A thumb prosthesis is driven by the wearer's stump through this part.

Datum: stump's centre, x forward, y toward the nail, z across.
- Stump: 23.5 mm round at the middle, centred at y −0.75. At front and rear it needs 25 mm (y) by 27 mm (z). Sizes differ for every wearer.
- Steel link above: underside at y 16.9, 7.8 mm wide, centred at z 5. This part must not twist on it.
- An M3 screw comes down through the link at x −0.8, z 5, into a steel T-nut: boss 4.6 by 5.8 by 3.8 mm, flange 4.6 by 11.7 by 1.4 mm, reaching 8 mm toward −z. The boss must touch the link.
- Another link passes above y 17 where z is below −1.1.
- Load toward the palm: 52 N all day, 105 N at times, 350 N once.
- Bare skin, sweat, washing. 300 a year.

Every stump differs, so this is sintered in PA12, tumbled smooth and dyed. It is built along the stump's axis, so the band's pull runs within the layers.

The band is 9.4 mm wide. Its bore narrows from 25 by 27 mm at the rims to the 23.5 mm throat, which leaves slim edges but 3.7 mm of wall at the sides, 4.1 mm on the palm side and 5.6 mm toward the nail. Direct pull is 175 / (3.2 × 9.4) = 6 MPa on the mean wall; bending governs. I estimate slightly over 50 MPa, so the single 350 N load may leave a small set and must be tested.

The lug has cheeks 1.3 mm high astride the link, 8 mm apart, against twist. The nut goes in from the bore. At z = 0 it lies 0.7 mm below the throat, but toward its +z end the pocket alone would leave an open hollow about 4.5 mm deep against the skin, which would hold sweat and dirt. So once the nut is bonded and its thread plugged, the pocket is filled flush with the bore in skin-safe epoxy. Its flange reaches past z = 0, so the crown rests on steel along the line of pull. If the nylon between flange and link were exactly as thick as the boss is high, 3.8 mm, a print that came out thick would hold the boss off the link. Sintered PA12 can be about 0.3 mm out, so the flange's pocket starts 3.5 mm under the link; the nut is bonded with its boss flush with the channel's floor, and epoxy fills the 0.3 mm over the flange. Under the second link the ring's wall stops at y 16.6.

The model, in build123d:

```python
"""Ring."""

from math import radians, tan
from build123d import *

LEAD_IN, LEAD_ANGLE = 0.3, 30  # where the link enters between the cheeks
LINK_W = 4.2
DRIVE_WAIST = 6.3
DRIVE_BELLY = -1.5
SEAT_X, SEAT_Y, SEAT_Z = 30.6, 4.9, 2.4  # middle of the ring seat
BED = 0.1  # round steel that is bonded into nylon
PRINT_ROOM = 0.3  # over the nut's flange, so that a thick print can't hold the boss off the link; epoxy fills it
RING_BORE, RING_BORE_ACROSS, RING_WALL, RING_W, RING_ROUND = 25, 27, 1.9, 9.4, 0.7  # at the rims: oval, like the stump
THROAT_D, THROAT_Y, THROAT_SHARES = 23.5, -0.75, [0, 0.9, 1, 0.9, 0]  # comfort fit: the bore narrows from each rim to a round throat
PALM_SWELL = [0, 1.7, 2.2, 2, 0.8]
RING_X, RING_Y, RING_Z = 31.4, -14.1, -2.6  # this part's datum, in the steel link's own frame
LUG_UP, LUG_DOWN, LUG_BLEND, LUG_ROUND = 5, 5.4, 2.5, 0.9  # sides of the lug, from the screw
CHEEK_H, CHEEK_PLAY = 1.3, 0.1  # the lug stands astride the link, so that the ring cannot twist
HAUNCH_H, HAUNCH_BLEND = 16.6, 0.8  # under the second link the wall swells toward the lug, and is blended into its cheek
TAIL_L, TAIL_T, TAIL_R, TAIL_UP = 2.5, 4.1, 2.5, 4.5  # of the lug, under the rear of the seat
RING_NUT_L, RING_NUT_W, RING_NUT_H, RING_NUT_R = 4.6, 5.8, 3.8, 2  # a T-nut; its boss passes the nylon and bears on the link, steel on steel
RING_POCKET_ROUND = 0.4  # where the nut's pocket meets the skin
RING_NUT_UP = 3.7
RING_NUT_DOWN = 8
LEAD_FLARE = LEAD_IN * tan(radians(LEAD_ANGLE))
SEAT_UNDER = SEAT_Y - LINK_W / 2
THROUGH, NEAR = 40, 1e-4  # longer than any piece is thick; for picking edges


def path(corners, close=False):
    """Straight lines through corners (x, y, radius), each rounded."""
    with BuildLine() as line:
        FilletPolyline([c[:2] for c in corners], radius=[c[2] for c in (corners if close else corners[1:-1])], close=close)
    return line.wire()


def filled(wire):
    face = Face(wire)
    return face if face.normal_at().Z > 0 else -face


def outline(corners):
    return filled(path(corners, close=True))


def ring_nut_boss(fit=0):
    with BuildSketch() as boss:
        RectangleRounded(RING_NUT_L + 2 * fit, RING_NUT_W + 2 * fit, RING_NUT_R + fit)
    return boss.sketch


def ring_nut_flange(fit=0):
    with BuildSketch() as flange:
        with Locations((0, (RING_NUT_DOWN - RING_NUT_UP) / 2)):
            RectangleRounded(RING_NUT_L + 2 * fit, RING_NUT_DOWN + RING_NUT_UP + 2 * fit, RING_NUT_R + fit)
    return flange.sketch


screw_x, face, screw_z = SEAT_X - RING_X, SEAT_UNDER - RING_Y, SEAT_Z - RING_Z
seat, tail_end = Plane((screw_x, face, screw_z), (1, 0, 0), (0, 1, 0)), -RING_W / 2 - TAIL_L - screw_x
high, wide, low, up = RING_BORE / 2 + RING_WALL, RING_BORE_ACROSS / 2 + RING_WALL, screw_z - LUG_DOWN, screw_z + LUG_UP
with BuildPart() as ring:
    # nail side: band, haunch and lug
    with BuildSketch(Plane.YZ) as section:
        with BuildLine():
            EllipticalCenterArc((0, 0), high, wide, start_angle=0, arc_size=90)
            EllipticalCenterArc((0, 0), HAUNCH_H, wide, start_angle=270, arc_size=90)
            Line((high, 0), (HAUNCH_H, 0))
            Line((0, wide), (0, -wide))
        make_face()
        add(outline([(high / 2, low, 0), (face + CHEEK_H, low, HAUNCH_BLEND), (face + CHEEK_H, up, LUG_ROUND), (high / 2, up, 0)]))
        for side, blend in ((up, LUG_BLEND), (low, HAUNCH_BLEND)):
            fillet(section.vertices().filter_by_position(Axis.Y, side - NEAR, side + NEAR).filter_by_position(Axis.X, 0, face).sort_by(Axis.X)[0], blend)
    extrude(amount=RING_W / 2, both=True)
    # palm side
    for k, swell in enumerate(PALM_SWELL):
        with BuildSketch(Plane.YZ.offset(RING_W / 2 - k * RING_W / (len(PALM_SWELL) - 1))):
            with BuildLine():
                EllipticalCenterArc((0, 0), high + swell, wide, start_angle=90, arc_size=180)
                Line((0, wide), (0, -wide))
            make_face()
    loft()
    # bore, narrowing from each rim to the throat
    for k, share in enumerate(THROAT_SHARES):
        with BuildSketch(Plane.YZ.offset(RING_W / 2 - k * RING_W / (len(THROAT_SHARES) - 1))):
            with Locations((share * THROAT_Y, 0)):
                Ellipse(*[(rim + share * (THROAT_D - rim)) / 2 for rim in (RING_BORE, RING_BORE_ACROSS)])
    loft(mode=Mode.SUBTRACT)
    fillet(ring.faces().sort_by(Axis.X)[0].edges() + ring.faces().sort_by(Axis.X)[-1].edges(), RING_ROUND)
    # the lug's tail under the rear of the seat
    with BuildPart() as tail:
        with BuildSketch(seat):
            add(outline([(0, -TAIL_UP, 0), (0, LUG_DOWN - LUG_ROUND / 2, 0), (tail_end, LUG_DOWN - LUG_ROUND / 2, TAIL_R), (tail_end, -TAIL_UP, TAIL_R)]))
        extrude(amount=-TAIL_T)
        fillet([e for e in tail.edges() if (e @ 0.5).X < screw_x - NEAR and abs((e % 0.5).Y) < NEAR], LUG_ROUND)
        with BuildSketch(Plane.YZ):
            Ellipse(RING_BORE / 2 + RING_ROUND / 2, RING_BORE_ACROSS / 2 + RING_ROUND / 2)
        extrude(amount=THROUGH, both=True, mode=Mode.SUBTRACT)
    # channel for the link, between the cheeks
    half = (DRIVE_WAIST - DRIVE_BELLY) / 2 + CHEEK_PLAY
    with BuildSketch(Plane.YZ):
        with Locations((face, screw_z)):
            Polygon((0, -half), (CHEEK_H - LEAD_IN, -half), (CHEEK_H + LEAD_IN, -half - 2 * LEAD_FLARE), (CHEEK_H + LEAD_IN, half + 2 * LEAD_FLARE), (CHEEK_H - LEAD_IN, half), (0, half), align=None)
    extrude(amount=THROUGH, both=True, mode=Mode.SUBTRACT)
    # pocket for the nut, which goes in from the bore; it is then filled flush with the bore in epoxy
    flange_from = RING_NUT_H - PRINT_ROOM
    extrude(seat * ring_nut_boss(BED), amount=-flange_from, mode=Mode.SUBTRACT)
    extrude(seat.offset(-flange_from) * ring_nut_flange(BED), amount=RING_BORE / 2, dir=-seat.z_dir, mode=Mode.SUBTRACT)
    fillet([e for e in ring.edges(Select.LAST) if e.geom_type == GeomType.BSPLINE], RING_POCKET_ROUND)

result = ring.part
```
